A robot's thigh hangs in a fork: a servo drives it on one side, and on the other it turns on a small ball bearing. You're designing the arm on the bearing side.

Origin on the pivot axis, z = 0 on the arm's inner face, x away from the body. The bearing is 8 mm outside and 4 mm wide, and lies from z = −0.5 to 3.5. Its inner ring is clamped to the thigh. Servo heights vary, so the outer ring must be able to shift a few tenths along the axis without loading anything. The fork's crossbar, 24 mm wide, fills x = −28 to −22 and ends at z = 1.2, where its two long edges are chamfered 0.4 mm; it has M3 threads at x = −25, y = ±8.

Worst side load at the bearing is 20 N, square to the axis. Keep it light, since the servos carry it. Six a year, dry indoor use.

The bearing must hold sideways yet float endwise, so its seat is a plain through hole with no shoulder. It is reamed to 8.03 mm in a 3 mm arm, and the 4 mm ring stands out 0.5 mm on each side. A 0.3 mm chamfer on the inner side leads the ring in when the thigh is fitted. Pressure on the 2.7 mm that it leaves is only 20 / (8 × 2.7) = 0.9 MPa.

I mill the arm from clear polycarbonate sheet, so the ring's position can be seen. A groove 6.05 mm wide and 1.2 deep locates it on the crossbar, and two 3.2 mm holes take the clamping screws.

With so little load there is material to spare. A 12 × 15 mm window between groove and seat leaves 3 mm at each end and 4.5 mm strips along the sides. The 20 N bends those strips to about 7 MPa. The window's corners have a 3 mm radius.

CAD program (CadQuery, mm):

```python
"""Hip bearing arm."""

import cadquery as cq

COXA = 28  # back of the yoke, the fork's crossbar, to the pivot axis
M3_CLOSE = 3.2
FORK_W = 24
YOKE_T = 6
ARM_T, ARM_NOSE, ARM_HEEL, ARM_R = 3, 12, 3, 2
GROOVE_W, GROOVE_H, GROOVE_R = YOKE_T + 0.05, 1.2, 0.3  # across each arm; its flanks key the arm to the yoke
ARM_SCREWS = 16  # apart
ARM_WINDOW_W, ARM_WEB = 15, 3  # lightens a bearing arm
POCKET_R = 3
BEARING_D = 8
SEAT_D = BEARING_D + 0.03  # the outer ring floats in its arm, 0.5 each way, so a taller or lower servo strains nothing
SEAT_LEAD_IN = 0.3


def arm_screws(reach):
    return [(YOKE_T / 2 - reach, b * ARM_SCREWS / 2) for b in (-1, 1)]


def arm_window(reach):
    """Its two ends, between the groove and the bearing's seat."""
    return YOKE_T + ARM_WEB - reach, -BEARING_D / 2 - ARM_WEB


def fork_arm(reach):
    """A clear arm, with the joint's axis at the origin, the yoke toward -x and its inner face at z = 0."""
    groove = (
        cq.Workplane("XY", origin=(YOKE_T / 2 - reach, 0, 0))
        .box(GROOVE_W, 2 * FORK_W, 2 * GROOVE_H)
        .edges("|Y")
        .fillet(GROOVE_R)
    )
    return (
        cq.Workplane("XY", origin=(-reach - ARM_HEEL, 0, 0))
        .box(ARM_NOSE + reach + ARM_HEEL, FORK_W, ARM_T, centered=(False, True, False))
        .edges("|Z")
        .fillet(ARM_R)
        .cut(groove)
        .faces(">Z")
        .workplane(origin=(0, 0, 0))
        .pushPoints(arm_screws(reach))
        .hole(M3_CLOSE)
    )


reach = COXA

plain, (start, end) = fork_arm(reach), arm_window(reach)
window = (
    cq.Workplane("XY", origin=((start + end) / 2, 0, 0))
    .box(end - start, ARM_WINDOW_W, ARM_T, centered=(True, True, False))
    .edges("|Z")
    .fillet(POCKET_R)
)
arm = (
    plain.faces(">Z")
    .workplane(origin=(0, 0, 0))
    .hole(SEAT_D)
    .edges(cq.selectors.NearestToPointSelector((0, 0, 0)))
    .chamfer(SEAT_LEAD_IN)
    .cut(window)
)

result = arm
```
